Fire hoses connect to a robot through a box on each side of its hull. This part is the box's back, by which it is bolted to the hull's tower. Datum: the box's lower rear corner, with y forward and z up.

- The sheet-metal cover is welded on along the line (0, 480), (440, 480), (440, 160), (170, 0), (0, 0); its rear is open.
- Inside, a water header with 10 mm stainless walls is welded on, from y 25 to 125 and z 22 to 425. Its hoses pull rearward, 75 mm out from the plate.
- The tower has M12 threads at (100, 504), (440, 504), (100, −24) and (340, 60). The bolts must be reachable with the box closed.
- Worst load: a snagged hose with both tracks pulling at full torque, 32 kN.
- Constantly wet. 80 needed a year.

All four bolts lie outside the cover's outline, so the plate is the cover's shape with a rim wherever a bolt needs one. At the rear it ends flush with the cover. At the top and front it stands out by 45 and 22 mm, and below it follows the slope out to the two lower bolts. The whole box then comes off with a socket wrench and stays closed.

The header is stainless and the place is wet, so the plate is 304 too, and both weld with the same filler. At 12.7 mm it is thicker than the header's wall. It is flat and laser-cut, with 13.5 mm holes.

A snagged hose puts 32 kN / 4 = 8 kN of shear on an M12 bolt on average, 95 MPa on its thread section. Because the pull lies 75 mm out from the plate, and so 88 mm from the tower's face, it also tries to peel the plate off with 2.8 kN m, which the bolts resist across 240 mm or more.

The model, in FreeCAD:

```python
"""Inlet plate. The box's lower rear corner lies at y = -40, z = 600, and the middle of the plate's thickness at x = 0."""

import FreeCAD as App
import Part
from FreeCAD import Vector

T13 = 12.7
CLEAR = {4: 4.5, 6: 6.6, 8: 9, 10: 11, 12: 13.5, 16: 17.5, 20: 22}  # clearance holes
INLET_BOX = [(-40, 600), (-40, 1080), (400, 1080), (400, 760), (130, 600)]
INLET_BOLTS = [(60, 1104), (400, 1104), (60, 576), (300, 660)]


def outline(*corners):
    """Makes a plate from a polygon; a third number rounds that corner."""
    points = [Vector(-T13 / 2, corner[0], corner[1]) for corner in corners]
    solid = Part.Face(Part.makePolygon(points + points[:1])).extrude(Vector(T13, 0, 0))
    for u, v, *r in corners:
        if r and r[0]:
            middle = Vector(0, u, v)
            solid = solid.makeFillet(r[0], [e for e in solid.Edges if e.CenterOfMass.distanceToPoint(middle) < 0.001])
    return solid


def holes(places, d):
    return [Part.makeCylinder(d / 2, T13 + 2, Vector(-T13 / 2 - 1, u, v), Vector(1, 0, 0)) for u, v in places]


(rear, low), (_, high), (front, _), (_, knee), _ = INLET_BOX
plate = outline((rear, low), (rear, high), (15, high), (35, high + 45, 15), (front + 22, high + 45, 20), (front + 22, knee - 30, 20), (320, 632, 20), (90, low - 45, 15), (35, low - 45, 15), (15, low))
plate = plate.cut(holes(INLET_BOLTS, CLEAR[12]))

result = plate
Part.show(result)
```
